For a torch lifter, design the bracket from which the ball screw hangs and on which its motor sits. Datum: the front face of the lifter's back plate, and its vertical centreline.

The screw's axis is 40 mm ahead, on the centreline. It turns in two stacked 6000 bearings (10 × 26 × 8 mm) with a 14 mm shoulder below them. The motor is also 40 mm ahead, 51 mm to the right. Its body is 42 mm across and hangs below, with a 22 mm pilot, 2 mm high, and four M4 threads on a 35 mm circle. A toothed belt joins the two shafts above the bracket and needs tensioning.

The screw pulls down with up to 700 N, and pushes up when the torch touches the plate. A moving bar passes 79 mm ahead of the back plate; a cover stands 78 mm to the right. Make 80 a year.

Both shafts need parallel bores at a fixed distance, so one plate carries them: 6061 aluminium flat bar, 111 × 67 × 20 mm, screwed to the back plate through two M5 threads in its rear edge.

The bearings drop into a 26 mm bore from above, 16 mm deep. The 4 mm left below has a 23 mm hole, which clears the screw's shoulder and leaves a lip under the outer ring. At 700 N the lip sees about 6 MPa. Against the upward push, two M5 threads 19 mm from the axis take washers that lap the outer ring.

The motor enters a 44 mm pocket from below, 14 mm deep, and is screwed up against the 6 mm floor. The pilot hole is 24 mm, and the four screw holes are slots, 4.5 × 6 mm along the line of the two shafts, so the motor can be shifted 1 mm each way to tighten the belt before the screws are set. Round 4.5 mm holes would let it move only 0.25 mm each way, and the 192 mm belt's length tolerance of about ±0.4 mm takes 0.2 mm of that: a long belt might stay slack.

CAD program (FreeCAD, mm):

```python
"""Bearing plate.

The back plate's front face is at y = -68, and ahead of it is -y; x is from its centreline. The bracket's underside is at z = 1331.
"""

import math
import FreeCAD as App
import Part
from FreeCAD import Vector


def both(half, middle=0):
    return (middle - half, middle + half)


def grid(us, vs):
    return [(u, v) for u in us for v in vs]


def ring(diameter, count, start=45, centre=(0, 0)):
    angles = [math.radians(start + 360 * k / count) for k in range(count)]
    return [(centre[0] + diameter / 2 * math.cos(a), centre[1] + diameter / 2 * math.sin(a)) for a in angles]


def mid(span):
    return (span[0] + span[1]) / 2


def size(span):
    return span[1] - span[0]


PITCH = {3: 0.5, 4: 0.7, 5: 0.8, 6: 1, 8: 1.25, 10: 1.5, 12: 1.75, 16: 2, 20: 2.5}
CLEAR = {3: 3.4, 4: 4.5, 5: 5.5, 6: 6.6, 8: 9, 10: 11, 12: 13.5, 16: 17.5}
B6000 = (10, 26, 8)
BLOCK_H = 40
CARRIAGE_Y = (-56, -BLOCK_H)
LIFTER_W = 156
LIFTER_T = 12
LIFTER_BACK = (CARRIAGE_Y[0] - LIFTER_T, CARRIAGE_Y[0])
PLATE_SCREW_X = both(24)
BEARING_PLATE_Z, BEARING_PLATE_FRONT = (1331, 1351), -135
SCREW_Y = -108
GEARMOTOR_X = 51
GEARMOTOR_Z = 1345
GEARMOTOR_D = 42
GEARMOTOR_TAPS = ("z", 0, -8, 4, ring(35, 4))
GEARMOTOR_PILOT, GEARMOTOR_SHIFT = 22, 1  # the motor shifts that far each way to tighten the belt
RETAINERS = grid([0], both(19, SCREW_Y))  # their washers lap the outer ring


def block(xs, ys, zs):
    return Part.makeBox(size(xs), size(ys), size(zs), Vector(xs[0], ys[0], zs[0]))


def hole(span, diameter, point):
    return Part.makeCylinder(diameter / 2, size(span), Vector(point[0], point[1], span[0]))


def slot(span, sizes, point):
    """Overall length, along x, and width."""
    x, y, z = point[0], point[1], span[0]
    r = sizes[1] / 2
    half = sizes[0] / 2 - r
    a, b = Vector(x - half, y - r, z), Vector(x + half, y - r, z)
    c, d = Vector(x + half, y + r, z), Vector(x - half, y + r, z)
    wire = Part.Wire([
        Part.LineSegment(a, b).toShape(),
        Part.Arc(b, Vector(x + half + r, y, z), c).toShape(),
        Part.LineSegment(c, d).toShape(),
        Part.Arc(d, Vector(x - half - r, y, z), a).toShape(),
    ])
    return Part.Face(wire).extrude(Vector(0, 0, size(span)))


def tapped(point, way, depth, d):
    """Blind threads, drilled three pitches deeper."""
    core, drilled = (d - PITCH[d]) / 2, depth + 3 * PITCH[d]
    thread = Part.makeCylinder(d / 2, depth, point, way)
    drill = Part.makeCylinder(core, drilled, point, way)
    tip = Part.makeCone(core, 0, 0.6 * core, point + way * drilled, way)
    return thread.multiFuse([drill, tip]).removeSplitter()


(low, top), motor = BEARING_PLATE_Z, (GEARMOTOR_X, SCREW_Y)
part = block((-34, LIFTER_W / 2 - 1), (BEARING_PLATE_FRONT, LIFTER_BACK[0]), BEARING_PLATE_Z)

tools = [
    hole((top - 2 * B6000[2], top), B6000[1], (0, SCREW_Y)),
    hole(BEARING_PLATE_Z, 23, (0, SCREW_Y)),
    hole(BEARING_PLATE_Z, GEARMOTOR_PILOT + 2 * GEARMOTOR_SHIFT, motor),
    hole((low, GEARMOTOR_Z), GEARMOTOR_D + 2 * GEARMOTOR_SHIFT, motor),
]
for x, y in GEARMOTOR_TAPS[4]:
    tools.append(slot(BEARING_PLATE_Z, (4 + 2 * GEARMOTOR_SHIFT, CLEAR[4]), (GEARMOTOR_X + x, SCREW_Y + y)))
for x, y in RETAINERS:
    tools.append(tapped(Vector(x, y, top), Vector(0, 0, -1), 11, 5))
for x in PLATE_SCREW_X:
    tools.append(tapped(Vector(x, LIFTER_BACK[0], mid(BEARING_PLATE_Z)), Vector(0, -1, 0), 10, 5))

for tool in tools:
    part = part.cut(tool)

result = part.removeSplitter()
Part.show(result)
```
